- Two of these face each other in an air actuator and turn a pinion 90°. 6,000 a year.
- Datum: bore axis x, pinion axis z, valve closed; mm. This piston moves 25.1 toward +x, with 1.4 overtravel each way.
- Bore 83; end cap at x = 77.
- Pinion: module 2, 16 teeth, 20°, 44 wide, centred on z = 0. It meshes at y = −16, with a rack gap centred on x = −1.57.
- The opposite piston is identical, turned 180° about z.
- Stop parts lie above z = 26.5 round the pinion.
- O-ring 77 × 3.5; slide ring 79.7 inside, 82.7 outside, 4.8 wide.
- Guide pad 22.8 × 11.8, its 5.9 radius ends trimmed flat, centred on x = −12.5, back at y = −37.5.
- Air up to 8 bar on either face: 4.3 kN. 100,000 cycles at 6 bar.

Head and rack are one A380 die casting, which saves a joint in the load path; 6,000 a year carries the die. The head is then turned, and the pad pocket and teeth are cut.

The tooth force acts 16 mm off the bore axis, so 4.3 kN tilts the piston with 69 Nm and bends the rack where it joins the head. Two gussets lead this bending into 3.5 mm ribs in the head's back. Between the ribs the head is cored to a 4 mm floor.

The rack's toothed side tapers for draft from 48 mm wide at the head to 46.4 mm at its end, still wider than the 44 mm pinion. Behind the teeth it is 21 mm wide at the head. A core, 12 × 10 mm at the head, leaves two webs behind the teeth and keeps the walls even.

The head is 82.4 mm across, 0.3 mm clear all round, so the slide ring touches first. The seal groove squeezes the 3.5 mm cord to 3 mm. The rack ends at x = −32, 3.5 mm from the other head and still 0.7 mm clear at full overtravel.

The part in build123d (millimetres):

```python
"""Piston."""

from math import pi, radians, tan
from build123d import *

UP = (0, 0, 1)
SIDES = (1, -1)
BORE = 83
MODULE = 2
TEETH = 16
BACKLASH = 0.1
RACK_W = 48
PITCH_R, PHASE = MODULE * TEETH / 2, 0.75  # two teeth of each rack bear wherever the open stop is set
RACK_GAPS = [(k + PHASE) * pi * MODULE for k in range(-6, 2)]
HEAD_X, HEAD_T, HEAD_D, RACK_END, RIB_Z, RIB_T = 35.5, 13.5, 82.4, -32, 15, 3.5
GUIDE_X, GUIDE_Y, GUIDE_L, GUIDE_W = -12.5, -37.5, 24, 12
PISTON_GROOVES = [(77, HEAD_X + 3.6, 4.7), (79.7, HEAD_X + 9.7, 5)]  # seal, slide ring


def outline(*corners):
    """A face through the corners (u, v) or (u, v, radius)."""
    with BuildSketch() as face:
        Polygon(*[c[:2] for c in corners], align=None)
        for u, v, r in (c for c in corners if len(c) == 3):
            fillet(face.vertices().sort_by_distance((u, v, 0))[0], r)
    return face.sketch


def revolved(axis, *corners, arc=360):
    """The outline (radius, place along the axis) turned about "X", "Y" or "Z"."""
    with BuildPart() as solid:
        with BuildSketch({"X": Plane.YX, "Y": Plane.XY, "Z": Plane.XZ}[axis]):
            add(outline(*corners))
        revolve(axis=getattr(Axis, axis), revolution_arc=arc)
    return solid.part


def turned(axis, profile):
    return revolved(axis, (0, profile[0][1]), *profile, (0, profile[-1][1]))


def drafted(sketch, height, angle, plane=Plane.XY, blend=0):
    """The sketch drawn up from the plane, narrowing by the draft angle."""
    solids = []
    for face in sketch.faces():
        with BuildPart() as solid:
            extrude(face, height, UP)
            draft(solid.faces() - solid.faces().filter_by(Plane.XY), Plane.XY, angle)
            if blend:
                fillet(solid.faces().sort_by(Axis.Z)[-1].edges(), blend)
        solids.append(plane.location * solid.solid())
    return solids


def groove(axis, grooves):
    for d, middle, w in grooves:
        add(revolved(axis, (d / 2, middle - w / 2), (d, middle - w / 2), (d, middle + w / 2), (d / 2, middle + w / 2)), mode=Mode.SUBTRACT)


def piston_casting():
    back, tips = HEAD_X + HEAD_T, MODULE - PITCH_R + 0.25
    half = [(RACK_W / 2, tips, 1.5), (RACK_W / 2, -24, 1.5), (10.5, -22, 1.5), (10.5, -39.6, 1.5)]
    with BuildSketch() as rack:  # a box beam: two webs stand behind the teeth
        add(outline(*half, *[(-z, y, r) for z, y, r in reversed(half)]))
        with Locations((0, -27.5)):
            RectangleRounded(12, 10, 1.5, mode=Mode.SUBTRACT)
    with BuildSketch() as pockets:
        Circle(35)
        with GridLocations(2 * RIB_Z, 0, 2, 1):
            Rectangle(RIB_T, BORE, mode=Mode.SUBTRACT)
        fillet(pockets.vertices(), 1.5)
    with BuildSketch() as roots:
        with Locations(*[(s * RIB_Z, -3) for s in SIDES]):
            Rectangle(RIB_T, 30)
    with BuildPart() as gussets:  # carry the rack's moment into the ribs, and clear the pinion
        add(drafted(roots.sketch, 20, 1.5, Plane.ZY.offset(-HEAD_X)))
        split(bisect_by=Plane((HEAD_X - 2, 12, 0), z_dir=(2, -1, 0)))
    with BuildPart() as casting:
        add(turned("X", [(HEAD_D / 2 + 0.35, HEAD_X), (HEAD_D / 2 + 0.75, back)]))
        add(drafted(pockets.sketch, HEAD_T - 4, 3, Plane.ZY.offset(-back), 0.8), mode=Mode.SUBTRACT)
        add(drafted(rack.sketch, HEAD_X - RACK_END, 0.7, Plane.ZY.offset(-HEAD_X)))
        add(gussets.part)
        fillet(casting.faces().filter_by(Plane.YZ).sort_by(SortBy.AREA)[-1].inner_wires()[0].edges(), 0.8)
    return casting.part


gap, slope = (pi * MODULE / 2 + BACKLASH) / 2, tan(radians(20))
with BuildPart() as piston:
    add(piston_casting())
    groove("X", [(HEAD_D, HEAD_X + HEAD_T / 2, HEAD_T + 2), *PISTON_GROOVES])
    with BuildSketch() as gaps:
        with Locations(*[(x, -PITCH_R) for x in RACK_GAPS]):
            Polygon(*[(s * (gap + slope * y), y) for s, y in ((-1, -1.25 * MODULE), (1, -1.25 * MODULE), (1, 1.25 * MODULE), (-1, 1.25 * MODULE))], align=None)
        fillet(gaps.vertices().group_by(Axis.Y)[0], 0.45 * MODULE)
    extrude(amount=RACK_W, both=True, mode=Mode.SUBTRACT)
    with BuildSketch(Plane.XZ.offset(-GUIDE_Y)):
        with Locations((GUIDE_X, 0)):
            SlotOverall(GUIDE_L, GUIDE_W)
    extrude(amount=4, mode=Mode.SUBTRACT)

result = piston.part
```
